The output hub of a door lock's gear motor needs a plain bearing at its lower end. The hub's journal is 10.92 mm across. The zinc case offers a 14.0 mm bore with a flat floor, and the hub's gear has a shoulder that must run 4.6 mm above that floor and rest on the bearing. A neighbouring gear sweeps past 7.45 mm from the axis. The hub turns at up to 59 rpm in short strokes, with about 5 N sideways in normal work and 85 N when the bolt hits its stop. There is no relubrication; 200,000 are needed a year.

Slow, short strokes without service suit an oil-filled sintered bronze bush, pressed and sized.

The outside is 14.05 mm, a 0.05 mm press in the case, and clears the passing gear by 0.4 mm. The bore is made 11.0 mm; pressing in closes it by about 0.03, which leaves 0.05 mm of running play on the journal.

At 4.6 mm long, the bush stands up to the gear's shoulder, and its end face is the thrust bearing. Inside the chamfers 4.2 mm of bore remains, so 85 N gives 85/(11 x 4.2) = 1.8 MPa, which is light for this material.

Both ends are the same, so it can't be pressed in the wrong way round. Each 0.2 mm chamfer ends in a 0.1 mm flat, which spares the punch a feather edge.

The part in CadQuery (millimetres):

```python
"""Lower bush."""

import cadquery as cq

JOURNAL_D = 11
BUSH_WALL = 1.5
LOWER_BUSH_L = 4.6
PUNCH_LAND = 0.1
PRESS = 0.05
LEAD_IN = 0.2  # chamfers of fits
LOWER_SEAT_D = JOURNAL_D + 2 * BUSH_WALL


def turned(profile):
    """A solid of revolution about an upright axis, from points (radius, z)."""
    return cq.Workplane("XZ").polyline(profile).close().revolve(360, (0, 0), (0, 1))


inside = JOURNAL_D
outside = LOWER_SEAT_D + PRESS
length = LOWER_BUSH_L
land = PUNCH_LAND

a, b, c = inside / 2, outside / 2, LEAD_IN
end = [(a, c), (a + land, c), (a + land + c, 0), (b - land - c, 0), (b - land, c), (b, c)]

result = turned(end + [(r, length - z) for r, z in reversed(end)])
```
